Two inductive switches must see where a piston rod is, and this part is what they see. Datum: the rod's axis, and the rear face of the 12 × 12 mm head screwed onto it. The head's rear edges toward and away from the switches are rounded to 1 mm. The part is held between that face and the rod's shoulder, over a pilot 6.6 mm in diameter and 2.5 mm long, of which the head's seat needs at least 1 mm. The head's M6 thread is tightened to 3 N m, and the rod pushes with up to 295 N; both loads pass through the part, on a ring 7.3 mm inside and 9.36 mm outside.

The switches look toward the rod from 15.2 mm off the axis, with a range of 1.5 mm, and trip when an edge reaches their middle. At the closed end, one switch's middle is 5.5 mm ahead of the head's rear face; it should trip 0.5 mm before the end. At the open end the other's is 1.5 mm ahead, and should trip 2.5 mm before the end. On its way the part runs between steel rails 12 mm apart. It moves at 40 mm/s and must not turn on the rod. Yearly need: 1,500.

An inductive switch wants steel. At 3 N m the M6 thread clamps the part with about 3 / (0.2 × 0.006) = 2,500 N; with the rod's 295 N that makes 2,795 N on 27 mm², or 104 MPa. Even soft DC01 yields only at about 140 MPa, so 1 mm sheet will do. At 1,500 a year I have it laser-cut and bent twice, without a press tool, then zinc plated.

A 6.75 mm hole sits on the pilot, so the distance to the switches doesn't depend on a loose screw hole. The sensed pad's outer face is 14.6 mm from the axis, which leaves a gap of 0.6 mm, well inside the range.

The pad ends 6 mm ahead of the head's rear face, so its front edge trips the closed switch 0.5 mm early. The sheet's own back, 1 mm behind that face, trips the open switch. Bent to 1 mm inside and 2 mm outside, like the tab, it would come within the switch's 1.5 mm range only 0.33 mm further ahead, and the switch would trip 1.5 + 0.67 = 2.17 mm before the end, 0.33 mm late. I therefore have the pad bent over a sharp punch, to 0.4 mm inside and 1.4 mm outside, which soft DC01 takes. The back then comes within range 1.4 − √(1.4² − 0.5²) = 0.09 mm ahead of its rear plane, and the switch trips 1.5 + 0.91 = 2.41 mm before the end. That is still 0.09 mm late, or 2 ms at 40 mm/s; a sharper bend would gain little and could crack the sheet. The tab's bend keeps its 1 mm inside, which clears the head's rounded edge. At 10 mm wide the flag has 1 mm to each rail. On the opposite side a 4 mm tab lies 0.15 mm from the head's flank and keeps the flag from turning.

CAD program (build123d, mm):

```python
"""Flag. Clamped by the rod's shoulder and centred on its pilot, so that the pad passes the switches at 0.6; the tab clocks it on the rod head."""

from build123d import *

EYE_R = 6
FLAG_T, FLAG_W, FLAG_BEND, FLAG_HOLE = 1, 10, 1, 6.75
FLAG_PAD_BEND = 0.4  # tighter than the tab's, so that the sheet's back trips the open switch early enough
FLAG_TAB_Y, FLAG_TAB, FLAG_PAD_Y, FLAG_PAD = EYE_R + FLAG_T + 0.15, 4, -14.6, 6


def outline(*corners):
    """A face through corners (x, y) or (x, y, radius)."""
    points = [c[:2] for c in corners]
    clockwise = sum(a[0] * b[1] - a[1] * b[0] for a, b in zip(points, points[1:] + points[:1])) < 0
    with BuildSketch() as sketch:
        Polygon(*(points[::-1] if clockwise else points), align=None)
        for x, y, radius in (c for c in corners if len(c) == 3):
            fillet(sketch.vertices().sort_by_distance((x, y, 0))[0], radius)
    return sketch.face()


t, r = FLAG_T, FLAG_BEND
with BuildPart() as flag:
    outer = [(FLAG_TAB, FLAG_TAB_Y), (-t, FLAG_TAB_Y, r + t), (-t, FLAG_PAD_Y, FLAG_PAD_BEND + t), (FLAG_PAD, FLAG_PAD_Y)]
    inner = [(FLAG_PAD, FLAG_PAD_Y + t), (0, FLAG_PAD_Y + t, FLAG_PAD_BEND), (0, FLAG_TAB_Y - t, r), (FLAG_TAB, FLAG_TAB_Y - t)]
    extrude(outline(*outer, *inner), FLAG_W / 2, both=True)
    with Locations(Plane.YZ):
        Hole(FLAG_HOLE / 2, 2 * t)

result = flag.part
```
